This beam bridges two gantry posts 640 mm apart and carries a moving head. Take x from mid-length, y up from the centre line, z forward from the motor's mounting face.

Posts: M6 bolts at y ±40, z 2 and −39; 5 mm dowels at (y 17, z 4) and (y −42, z −30). The posts span z −47 to 41. Two 12 mm rails, 606 long, sit at z 8, y ±30, with M3 screws every 25 mm. The NEMA 23 motor, 56.4 square and 76 long, is at x 285 with its shaft forward; its plug must be reachable from behind and its cable leaves at the left end. An idler carrier 24 wide slides at x −285 on a floor at z 5, and is clamped by M4 screws at x −310, y ±7.

The web's front also takes a steady for the motor's shaft (M4 at x 311, y ±6) and a home switch (M3 at x −315, y −31 and −23, with a 4.5 mm lead hole at x −307, y −30). A drag chain is screwed to the top with M3 at x −229 and −240, z −28; its cables come up through a 44 × 25 mm opening at x −285, z −18.5. The rear carries an air valve at x 40 and a vacuum ejector at x −80, each on M3 screws at y ±15, with an 11 mm hole for their leads at x 130, y −22. A guard over the motor is held by M3 screws at x 194, y ±18.

The head and its load weigh 110 N, acting 145 mm ahead of the rails. Its carriage passes at z 42 and reaches inside above and below a fixed 75 mm cover. We build 300 a year.

The job is a straight guideway with room for a motor and cables behind it. A 6063-T6 extrusion gives both in one section, 100 mm high and 88 mm deep.

The 8 mm web carries rails, motor and idler. Taken alone and pinned at its ends, it sags 110 × 640³ / (48 × 69,000 × 8 × 100³ / 12) = 0.013 mm. Behind it, 4 mm walls close a chamber 66 to 92 mm high and 43 mm deep, which takes the front of the motor and its cable and resists the twist from the overhung head. A 108 × 62 mm window in the rear wall lets the motor in and fingers reach its plug; the box is weakest there. The motor's last 29 mm stand out through this window, under the guard.

The front channel is open 90 mm high, so the carriage can reach in past the cover. Rail seats are milled after extrusion, with a 1.5 mm shoulder to align the upper rail. A 24.5 mm groove guides the idler carrier. The section stays solid where the M6 end threads go.

CAD program (FreeCAD, mm):

```python
"""Beam."""

import math
import FreeCAD as App
import Part
from FreeCAD import Vector

BASE_W = 640
UPRIGHT_D = 88
UPRIGHT_FRONT = 400
BEAM_DOWELS = [(17, 4), (-42, -30)]
MODULE_W = 100
WALL = 4
BEAM_REAR = UPRIGHT_FRONT + UPRIGHT_D
STRIP_W = 75
BEAM_PORTS = [(v, w) for v in (-40, 40) for w in (2, -39)]
HATCH_AT, HATCH = (-285, -18.5), (44, 25, 5.5)  # cables to the chain
GUARD_PITCH = 36
MOTOR_WINDOW = (-78, 30)
VALVE_X, EJECTOR_X, AIR_PITCH, AIR_LEAD = 40, -80, 30, (130, -22)
WEB, GROOVE_W, GROOVE_FLOOR = 8, 24.5, 5
MOTOR_BOLTS = 47.14
MOTOR_PILOT = 38.1
MOTOR_SEAT = MOTOR_PILOT + 0.2
TEETH = 20
BELT_PITCH = 3
SLIDE_SCREWS = [(-25, -7), (-25, 7)]
STEADY_SCREWS = [(26, -6), (26, 6)]
STRIP_Z = 41
SHOULDER = 1.5
SWITCH_SCREWS = [(-15, -4), (-15, 4)]
SWITCH_LEAD, LEAD_D = (-7, -3), 4.5
MGN12 = dict(w=12, pitch=25, screw=3)
DOWEL_D = 5
DOWEL_L = 16
DOWEL_PRESS = DOWEL_D - 0.02
HEAD_X = -190
LINK = 28
LYING_LINKS = 6
CHAIN_X, CHAIN_Y, CHAIN_END_SCREWS = -45, 469, (16, 27)
PITCH = {3: 0.5, 4: 0.7, 5: 0.8, 6: 1}
WAYS = {"+X": Vector(1, 0, 0), "-X": Vector(-1, 0, 0), "+Y": Vector(0, 1, 0),
        "-Y": Vector(0, -1, 0), "+Z": Vector(0, 0, 1), "-Z": Vector(0, 0, -1)}


class Stage:
    """One belt axis, with the places that follow from its length and travel."""

    def __init__(self, length, pose, travel, motor, belt_y, guide, rail, rails, belt, carriage, home, switch_y):
        self.length, self.motor, self.belt_y = length, motor, belt_y
        self.guide, self.rails = guide, rails
        ends = [pose + t for t in travel]
        self.idler = motor - (belt - TEETH * BELT_PITCH) / 2
        rail_mid = sum(ends) / 2
        self.switch = App.Placement(Vector(ends[home > 0] + home * carriage / 2, switch_y, 0),
                                    App.Rotation(Vector(0, 0, 1), 90 + 90 * home))
        count = int((rail - 10) // guide["pitch"]) + 1
        rail_holes = [(k - (count - 1) / 2) * guide["pitch"] for k in range(count)]
        self.rail_screws = [(rail_mid + x, y) for y in rails for x in rail_holes]


X = Stage(length=BASE_W, pose=HEAD_X, travel=(-60, 440), motor=285, belt_y=0, guide=MGN12, rail=606, rails=(30, -30),
          belt=1200, carriage=100, home=-1, switch_y=-27)
X_WEB_Y = UPRIGHT_FRONT + STRIP_Z
CHAIN_FOOT_SCREWS = [(CHAIN_X - LYING_LINKS * LINK - x, CHAIN_Y) for x in CHAIN_END_SCREWS]
GUARD_SCREWS = [(X.motor + MOTOR_WINDOW[0] - 13, y) for y in (-GUARD_PITCH / 2, GUARD_PITCH / 2)]


def span(size, middle=0):
    return middle - size / 2, middle + size / 2


def corners(a, b, middle=(0, 0)):
    return [(x, y) for x in span(a, middle[0]) for y in span(b, middle[1])]


def shifted(points, dx, dy):
    return [(x + dx, y + dy) for x, y in points]


def spots(side, level, points):
    """Places on the face that looks toward side; the points are the two other coordinates."""
    k = "XYZ".index(side[1])
    return [(Vector(*p[:k], level, *p[k:]), WAYS[side]) for p in points]


def block(x, y, z, r=0, way=WAYS["+X"]):
    """A box between the given limits, with its edges along way rounded."""
    box = Part.makeBox(x[1] - x[0], y[1] - y[0], z[1] - z[0], Vector(x[0], y[0], z[0]))
    if r:
        edges = [e for e in box.Edges if abs((e.Vertexes[1].Point - e.Vertexes[0].Point).dot(way)) > 0.001]
        box = box.makeFillet(r, edges)
    return box


def drill(places, d, depth, start=0):
    return [Part.makeCylinder(d / 2, depth, p - way * start, way * -1) for p, way in places]


def taper(places, d, end_d, depth, start=0):
    return [Part.makeCone(d / 2, end_d / 2, depth, p - way * start, way * -1) for p, way in places]


def tap(places, m, depth):
    """A blind thread, with its core hole three pitches deeper."""
    core, bottom = m - PITCH[m], depth + 3 * PITCH[m]
    return (drill(places, m, depth)
            + drill(places, core, bottom - depth, depth)
            + taper(places, core, 0, 0.3 * core, bottom))


def ream(places, d, depth, lead_in=0.3):
    """A blind seat for a dowel, with its pilot hole running on."""
    pilot, bottom = round(d - 0.2, 1), depth + 0.5
    return (taper(places, d + 2 * lead_in, d, lead_in)
            + drill(places, d, depth - lead_in, lead_in)
            + drill(places, pilot, bottom - depth, depth)
            + taper(places, pilot, 0, 0.3 * pilot, bottom))


def stage_holes(s):
    """What every axis has in its web: motor seat, and threads for rails, shaft steady, idler slide and home switch."""
    motor = (s.motor, s.belt_y)
    screws = corners(MOTOR_BOLTS, MOTOR_BOLTS, motor) + shifted(STEADY_SCREWS, *motor) + shifted(SLIDE_SCREWS, s.idler, s.belt_y)
    switch_screws = [(s.switch.multVec(p), way) for p, way in spots("+Z", WEB, SWITCH_SCREWS)]
    switch_lead = [(s.switch.multVec(p), way) for p, way in spots("+Z", WEB, [SWITCH_LEAD])]
    return (drill(spots("-Z", 0, [motor]), MOTOR_SEAT, WEB)
            + drill(spots("+Z", WEB, screws), 4, WEB)
            + drill(spots("+Z", WEB, s.rail_screws), s.guide["screw"], WEB)
            + drill(switch_screws, 3, WEB)
            + drill(switch_lead, LEAD_D, WEB))


BEAM_BACK = X_WEB_Y - BEAM_REAR
AIR_PART_SCREWS = [(x, y) for x in (VALVE_X, EJECTOR_X) for y in span(AIR_PITCH)]

along = span(X.length)
beam = block(along, span(MODULE_W), (BEAM_BACK, STRIP_Z), 1.5)
for hollow in (
    block(along, span(MODULE_W - 2 * WALL), (WEB, STRIP_Z - WALL)),
    block(along, span(STRIP_W + 15), (WEB, STRIP_Z)),
    block(along, span(66), (BEAM_BACK + WALL, 0)),  # cable chamber
    block(along, span(MODULE_W - 2 * WALL), (-32, -5), 0.8),
    block(along, span(GROOVE_W, X.belt_y), (GROOVE_FLOOR, WEB)),  # guides the idler slide
):
    beam = beam.cut(hollow)

dowel_seat = block(along, (WALL - MODULE_W / 2, -37), (-33, -25))  # seat of a dowel
# Shoulder of the master rail. Shoulder and rail seats are milled.
shoulder_y = X.rails[0] + math.copysign((X.guide["w"] + SHOULDER) / 2, X.rails[0])
shoulder = block(along, span(SHOULDER, shoulder_y), (WEB, WEB + SHOULDER))
beam = beam.fuse(dowel_seat).fuse(shoulder).removeSplitter()

beam = beam.cut(stage_holes(X))

left, right = MOTOR_WINDOW
window = block((X.motor + left, X.motor + right), span(62), (BEAM_BACK, BEAM_BACK + WALL), 5.5, WAYS["+Z"])  # way in for the motor, and for fingers to its plug
hatch = block(span(HATCH[0], HATCH_AT[0]), (MODULE_W / 2 - WALL, MODULE_W / 2), span(HATCH[1], HATCH_AT[1]), HATCH[2], WAYS["+Y"])
beam = beam.cut([window, hatch])

beam = beam.cut(
    drill(spots("+Y", MODULE_W / 2, [(x, X_WEB_Y - y) for x, y in CHAIN_FOOT_SCREWS]), 3, WALL)
    + drill(spots("-Z", BEAM_BACK, GUARD_SCREWS + AIR_PART_SCREWS), 3, WALL)
    + drill(spots("-Z", BEAM_BACK, [AIR_LEAD]), 11, WALL)
)
beam = beam.cut(tap(spots("+X", X.length / 2, BEAM_PORTS) + spots("-X", -X.length / 2, BEAM_PORTS), 6, 14))
beam = beam.cut(ream(spots("+X", X.length / 2, BEAM_DOWELS) + spots("-X", -X.length / 2, BEAM_DOWELS), DOWEL_PRESS, DOWEL_L / 2))

result = beam.removeSplitter()
Part.show(result)
```
